Lowest plate of a serving robot; the base's parts hang from it or stand on it. Datum: body centre, x left, y rear; underside 100 mm above a mopped floor.
- Casters: M6 on 45 mm squares at (±112, 184), (±95, −193).
- Pillars: M8, (±95, ±146).
- Drive pivots, y −125: M6 at x ±142.5, ±161.5; 4 mm dowels at ±132.5, ±171.5.
- Wheels 100 by 30: (±210, −50), axle 50 above the floor, rising 6.5.
- Springs 30 across: (±152, −5).
- Battery, 12.4 kg, in a 2 mm steel tray 162 by 181: M5, (±15, 49.5), (±15, 258.5).
- Floor sensors: M5, (±25, −156), (±25, −213); the card reader, x ±45, y −138 to −78, wants no steel above it.
- Anti-tip rollers, 580 N: M8, (±58, −256), (±263, 10). A strut from each screw takes the load up to the next deck's edge, about 190 mm higher.
- Skirt, often kicked: inner radius 276, M5 screws 45 above the floor at 20, 90, 160, 200, 270, 340 degrees from x.
- Leads: (0, −50), (0, −185). Earth lug: on top, on bare metal under the caster nut at (−89.5, 206.5).
150 a year.

Nearly everything here is a hole in the right place, so I laser cut the deck from 3 mm S235 and powder coat it against the mop. The clinch nuts go in first, with their threads plugged. The four dowel holes are plugged too: even 0.06 mm of powder on the wall would leave 3.98 mm for a 4 mm dowel. The earth lug's spot is masked. Casters stand only 47 and 42 mm from their pillars, so the flat sheet bends over short spans. The rollers stand 116 and 216 mm from theirs, too far for the sheet alone, so struts take their load.

The disc has a radius of 268. The side rollers' holes would almost break its edge, so each roller gets a lug of 11 mm radius. Six tabs are bent down to carry the skirt, 0.3 mm inside it. They widen from 20 mm at the screw to 50 at the root, where a kick bends them most. Tabs and battery holes take clinch nuts.

The wheel slots are 38 by 66: a wheel pushed up 6.5 mm cuts the underside over 49 mm. A 150 by 60 window keeps steel away from the card reader. Other windows let hands in or save weight. One of them, 120 mm square, lies under the battery, whose tray bridges it.

The model, in CadQuery:

```python
"""Bottom deck."""

import cadquery as cq

WALL = 3
SEAM = 0.3  # play between tab and skirt
SHEET = 3
CLEAR = {3: 3.4, 4: 4.5, 5: 5.5, 6: 6.6, 8: 9, 12: 13.5}  # clearance holes, ISO 273 medium
CLINCH_HOLE = 6.4


def corners(x, y):
    return [(x, y), (-x, y), (-x, -y), (x, -y)]


HEM_R = 279
HEM_SCREW_Z = 45
HEM_ANGLES = (20, 90, 160, 200, 270, 340)
DECK_Z, DECK_R, TAB_W, TAB_ROOT = 100, 268, 20, 50
LOWER_PILLAR = 200
PILLARS = corners(95, 146)
MIDDLE_Z = DECK_Z + SHEET + LOWER_PILLAR
MIDDLE_DECK = (350, 336)
GROMMET_HOLE = 28
FRONT_WAY = (0, -185)
AXLE_Y = -50  # the drive wheels' axle, ahead of the body's centre
TRACK = 420
WHEEL_W = 30
MOTOR_X = 123
CHEEK_X = 181
MID_X = (MOTOR_X + CHEEK_X) / 2
PIVOT_Y = -75
BLOCK_SCREW_X = 9.5
DOWEL_X = 19.5
DOWEL_HOLE = 4.1
SPRING_Y = 45
SPRING_D = 30
CASTERS = corners(112, 184)[:2] + corners(95, 193)[2:]
CASTER_HOLES = corners(22.5, 22.5)
STRUT_REACH = 88
STRUT_SCREW_Z = MIDDLE_Z - 10.5
FRONT_ROLLER_X, SIDE_ROLLER_Y = 58, 10
STRUT_TOPS = [((s * FRONT_ROLLER_X, -MIDDLE_DECK[1] / 2, STRUT_SCREW_Z), (0, -1, 0)) for s in (1, -1)] + [((s * MIDDLE_DECK[0] / 2, SIDE_ROLLER_Y, STRUT_SCREW_Z), (s, 0, 0)) for s in (1, -1)]
ROLLERS = [(x + u * STRUT_REACH, y + v * STRUT_REACH) for (x, y, _), (u, v, _) in STRUT_TOPS]
ROLLER_LUG = 11
SENSOR_SCREW_X = 25
SENSOR_FOOT_Y = 213
CARD_FOOT_Y = -156
CELL_L = 181
CELL_Y = 154
END_SCREWS = [(15, 14), (-15, 14)]


def both_drives(x, y):
    """A place on the left drive unit, from its axle, and the same on the right one."""
    return [(x, AXLE_Y + y), (-x, AXLE_Y + y)]


BATTERY_SCREWS = [(x, CELL_Y + s * (CELL_L / 2 + y)) for s in (1, -1) for x, y in END_SCREWS]
BLOCK_SCREWS, BLOCK_DOWELS = (both_drives(MID_X + x, PIVOT_Y) + both_drives(MID_X - x, PIVOT_Y) for x in (BLOCK_SCREW_X, DOWEL_X))
DRIVE_WAY = (0, AXLE_Y)
CASTER_SCREWS = [(x + u, y + v) for x, y in CASTERS for u, v in CASTER_HOLES]
BRACKET_SCREWS = [(s * SENSOR_SCREW_X, y) for y in (CARD_FOOT_Y, -SENSOR_FOOT_Y) for s in (1, -1)]
HEM_TAB_R = HEM_R - WALL - SEAM


def hem_tab():
    """Carries the skirt; it widens toward its root, where a kick bends it most."""
    screw_z = HEM_SCREW_Z - DECK_Z
    side = [(TAB_ROOT / 2, -2 * SHEET), (TAB_W / 2, screw_z + 12), (TAB_W / 2, screw_z - 10)]
    # the bend starts at x = 0; behind it a strip runs back into the deck
    bend = (
        cq.Workplane("XZ")
        .moveTo(-TAB_ROOT, 0)
        .lineTo(0, 0)
        .tangentArcPoint((SHEET, -SHEET), relative=False)
        .lineTo(SHEET, -2 * SHEET)
        .lineTo(2 * SHEET, -2 * SHEET)
        .lineTo(2 * SHEET, -SHEET)
        .tangentArcPoint((0, SHEET), relative=False)
        .lineTo(-TAB_ROOT, SHEET)
        .close()
        .extrude(TAB_ROOT / 2, both=True)
    )
    flange = (
        cq.Workplane("YZ", origin=(SHEET, 0, 0))
        .polyline([(-y, z) for y, z in side] + side[::-1])
        .close()
        .moveTo(0, screw_z)
        .circle(CLINCH_HOLE / 2)
        .extrude(SHEET)
        .edges("|X")
        .edges("<Z")
        .fillet(4)
    )
    return bend.union(flange)


def windows(width, height, radius, spots):
    """Cutters for openings with rounded corners."""
    return cq.Workplane().pushPoints(spots).rect(width, height).extrude(SHEET).edges("|Z").fillet(radius)


deck = cq.Workplane().circle(DECK_R).extrude(SHEET)
deck = deck.union(cq.Workplane().pushPoints(ROLLERS).circle(ROLLER_LUG).extrude(SHEET))
tab = hem_tab().translate((HEM_TAB_R - 2 * SHEET, 0, 0))
for angle in HEM_ANGLES:
    deck = deck.union(tab.rotate((0, 0, 0), (0, 0, 1), angle))

deck = (
    deck.cut(windows(WHEEL_W + 8, 66, 8, both_drives(TRACK / 2, 0)))  # wheel slots
    .cut(windows(150, 60, 20, [(0, -108)]))  # keeps the steel away from the card reader
    .cut(windows(76, 80, 20, [(68, -15), (-68, -15)]))  # hand holes
    .cut(windows(104, 98, 20, [(176, 79), (-176, 79)]))  # save weight
    .cut(windows(120, 120, 20, [(0, CELL_Y - 15)]))
)

for diameter, spots in (
    (2 * 55, corners(195, 200)[2:]),
    (CLEAR[6], CASTER_SCREWS + BLOCK_SCREWS),
    (DOWEL_HOLE, BLOCK_DOWELS),
    (CLEAR[8], PILLARS + ROLLERS),
    (CLINCH_HOLE, BATTERY_SCREWS),
    (CLEAR[5], BRACKET_SCREWS),
    (SPRING_D + 8, both_drives(MID_X, SPRING_Y)),
    (GROMMET_HOLE, [DRIVE_WAY, FRONT_WAY]),
):
    deck = deck.cut(cq.Workplane().pushPoints(spots).circle(diameter / 2).extrude(SHEET))

result = deck
```
